- Ties the two legs on one side of a drone's landing gear, and carries one edge of the battery plate.
- Datum: the point on each leg's axis at the rung's mid-height.
- Legs: 20 mm round, parallel, 130 mm apart. Both lean 20° toward the aircraft's middle as they rise. Each has an M3 thread in its outer wall at the datum.
- Plate: level, 4 mm thick. Its top face is 19.7 mm below the datum, and an M5 bolt comes up through it 21.3 mm inboard of each datum point, measured level. The lock nut measures 8 mm across flats.
- Weight carried: 56 N at each bolt in steady flight, 170 N in a 3 g landing.
- The rung slides on from the leg's end and must not slip or turn.
- Fitted from below with one hand on the plate. 4,000 a year.

Two eyes, a beam and two hangers in one moulding save two separate brackets and their screws, so this is PA6-GF30, drawn along the legs. A jig drills the screw holes afterwards.

Each eye is 25 mm tall and 20.1 mm at its narrowest, so it slides on. A 1.5 mm slit runs from it into the beam, and an M3 screw 16.5 mm from the leg's axis draws it shut. Another M3 screw passes a flat boss into the leg's thread, which fixes the height without relying on grip.

The beam is 9 × 15 mm: two 2 mm side walls with webs, open along the draw.

Each hanger is a channel with a level floor 5 mm thick, square to the bolt although the leg leans. Its cheeks stand 8.1 mm apart and hold the nut, so the plate goes on with one key from below. The channel is open along the leg, so it needs no slide in the mould.

The part in CadQuery (millimetres):

```python
"""Upper rung. The origin lies midway between the two legs' datum points: x points outward, square to the legs, y runs from leg to leg, and z up along the legs, 20 degrees off plumb."""

import math
import cadquery as cq

DRAFT = 1
SIDES = (1, -1)
M5_CLEAR = 5.5
LEAD_IN = 0.6                    # chamfer at the mouth of a moulded seat
TRACK, LEG_SPAN, SPLAY = 566, 130, 20
LEG_D = 20
EYE_BORE, EYE_DRAFT = LEG_D + 0.1, 0.7                      # slit eyes slide on, and are then drawn shut
FOOT_D = 30
SKID_Z = FOOT_D / 2
EYE_D, EYE_H, SLIT = 25, 25, 1.5
UPPER_RUNG = 353
BEAM_W, BEAM_H, PINCH_OFF = 9, 15, 16.5
EYE_SEAT = EYE_D / 2 + 0.3                                  # for the screw that sets the upper rung's height
BRACKET_W, BRACKET_IN, BRACKET_HEEL, BRACKET_FLOOR = 14, 7, 8, 5
BRACKET_TIP, BRACKET_ROOT = 13, 5                           # a bracket's cheeks: above the plate at their tips, and above the eye's middle
NUT_SLOT = 8.1                                              # between the cheeks, across the flats of the plate's M5 nut
PLATE_Z = 327
PLATE_SCREW_X = 141


def tan(degrees):
    return math.tan(math.radians(degrees))


def spun(x, y, degrees):
    c, s = math.cos(math.radians(degrees)), math.sin(math.radians(degrees))
    return x * c - y * s, x * s + y * c


def flared(x0, x1, y0, y1, z=0):
    """An oblong cutter that rises from a level and widens on the way."""
    width, length, growth = abs(x1 - x0), abs(y1 - y0), 2 * EYE_H * tan(0.7)
    return (
        cq.Workplane("XY", origin=((x0 + x1) / 2, (y0 + y1) / 2, z))
        .rect(width, length)
        .workplane(offset=EYE_H)
        .rect(width + growth, length + growth)
        .loft(ruled=True)
    )


def tube_seat(d, length, draft):
    """A round seat that lies evenly about a plane, with a lead-in at each mouth; it is narrowest in the middle."""
    half = length / 2
    r = d / 2 + (half - LEAD_IN) * tan(draft)
    side = [(0, half + 1), (r + LEAD_IN, half + 1), (r + LEAD_IN, half), (r, half - LEAD_IN)]
    profile = side + [(d / 2, 0)] + [(x, -z) for x, z in reversed(side)]
    return cq.Workplane("XZ").polyline(profile).close().revolve(360, (0, 0, 0), (0, 1, 0))


RUNG_CELLS = [(-40, -14.3), (-12.7, 12.7), (14.3, 40)]
RUNG_EYES = [(0, s * LEG_SPAN / 2, 0) for s in SIDES]


def lower_rung_moulding():
    y = LEG_SPAN / 2
    r = EYE_D / 2 + 0.2
    r_end = r - EYE_H / 2 * tan(DRAFT)
    eye = (
        cq.Workplane("XZ")
        .polyline([(0, -EYE_H / 2), (r_end, -EYE_H / 2), (r, 0), (r_end, EYE_H / 2), (0, EYE_H / 2)])
        .close()
        .revolve(360, (0, 0, 0), (0, 1, 0))
    )
    rung = cq.Workplane("XY").rect(BEAM_W, LEG_SPAN).extrude(BEAM_H / 2, both=True, taper=0.7)
    for at in RUNG_EYES:
        rung = rung.union(eye.translate(at))
    for y0, y1 in RUNG_CELLS:
        rung = rung.cut(flared(2 - BEAM_W / 2, BEAM_W / 2 - 2, y0, y1).mirror("XY", union=True))
    for s in SIDES:  # each eye is slit into the end cell, and a screw draws it shut
        rung = rung.cut(flared(-SLIT / 2, SLIT / 2, s * 38, s * y).mirror("XY", union=True))
    for at in RUNG_EYES:
        rung = rung.cut(tube_seat(EYE_BORE, EYE_H, EYE_DRAFT).translate(at))
    return rung


def level_to_leg(x, z):
    """A level offset from the upper rung's centre, outward and up, in the leg's x and z."""
    return spun(x, z, -SPLAY)


def level_vector(x, z):
    leg_x, leg_z = level_to_leg(x, z)
    return leg_x, 0, leg_z


TRAY_DROP = PLATE_Z - SKID_Z - UPPER_RUNG * math.cos(math.radians(SPLAY))
TRAY_REACH = PLATE_SCREW_X - TRACK / 2 + UPPER_RUNG * math.sin(math.radians(SPLAY))
TRAY_SEAT = cq.Plane(origin=level_vector(TRAY_REACH, TRAY_DROP), xDir=level_vector(1, 0), normal=level_vector(0, 1))


def bracket_channel():
    """The room between a bracket's cheeks, where the plate's nut lies on its floor; it is open along the leg."""
    deepest = level_to_leg(TRAY_REACH + M5_CLEAR, TRAY_DROP + BRACKET_FLOOR)[1]
    above_floor = cq.Workplane(TRAY_SEAT).workplane(offset=BRACKET_FLOOR).rect(4 * EYE_D, 4 * EYE_D).extrude(4 * EYE_H)
    return flared(-2 * EYE_D, -EYE_D / 2 - 0.6, -NUT_SLOT / 2, NUT_SLOT / 2, deepest).intersect(above_floor)


def upper_rung_moulding():
    """The lower rung, with a channel bracket on each eye from which the battery plate hangs."""
    tip, root = TRAY_REACH - BRACKET_IN, -LEG_D / 2 - 0.5
    corners = [(tip, TRAY_DROP + BRACKET_TIP), (tip, TRAY_DROP), (TRAY_REACH + BRACKET_HEEL, TRAY_DROP)]
    drafted = (
        cq.Workplane("XY", origin=(tip, 0, 0))
        .rect(-2 * tip, BRACKET_W)
        .extrude(EYE_H, both=True, taper=0.7)
    )
    screw_seat = (
        cq.Workplane("XY", origin=((LEG_D / 2 - 1 + EYE_SEAT) / 2, 0, 0))
        .rect(EYE_SEAT - LEG_D / 2 + 1, 7)
        .extrude(EYE_H / 2 - 1, both=True, taper=0.6)
    )
    bracket = (
        cq.Workplane("XZ")
        .polyline([(root, BRACKET_ROOT), *(level_to_leg(*p) for p in corners), (root, 1 - EYE_H / 2)])
        .close()
        .extrude(BRACKET_W, both=True)
        .intersect(drafted)
        .union(screw_seat)
        .cut(bracket_channel())
        .cut(cq.Workplane("XY").circle(EYE_D / 2 - 1).extrude(EYE_H, both=True))
    )
    rung = lower_rung_moulding()
    for at in RUNG_EYES:
        rung = rung.union(bracket.translate(at))
    return rung


pinch_holes = (
    cq.Workplane("YZ", origin=(-BEAM_W / 2, 0, 0))
    .pushPoints([(s * (LEG_SPAN / 2 - PINCH_OFF), 0) for s in SIDES])
    .circle(3.2 / 2)
    .extrude(BEAM_W)
)
eye_holes = (
    cq.Workplane("YZ")
    .pushPoints([(s * LEG_SPAN / 2, 0) for s in SIDES])
    .circle(3.2 / 2)
    .extrude(EYE_D)
)
plate_holes = (
    cq.Workplane(TRAY_SEAT)
    .pushPoints([(0, s * LEG_SPAN / 2) for s in SIDES])
    .circle(M5_CLEAR / 2)
    .extrude(BRACKET_FLOOR + 1)
)

result = upper_rung_moulding().cut(pinch_holes).cut(eye_holes).cut(plate_holes)
```
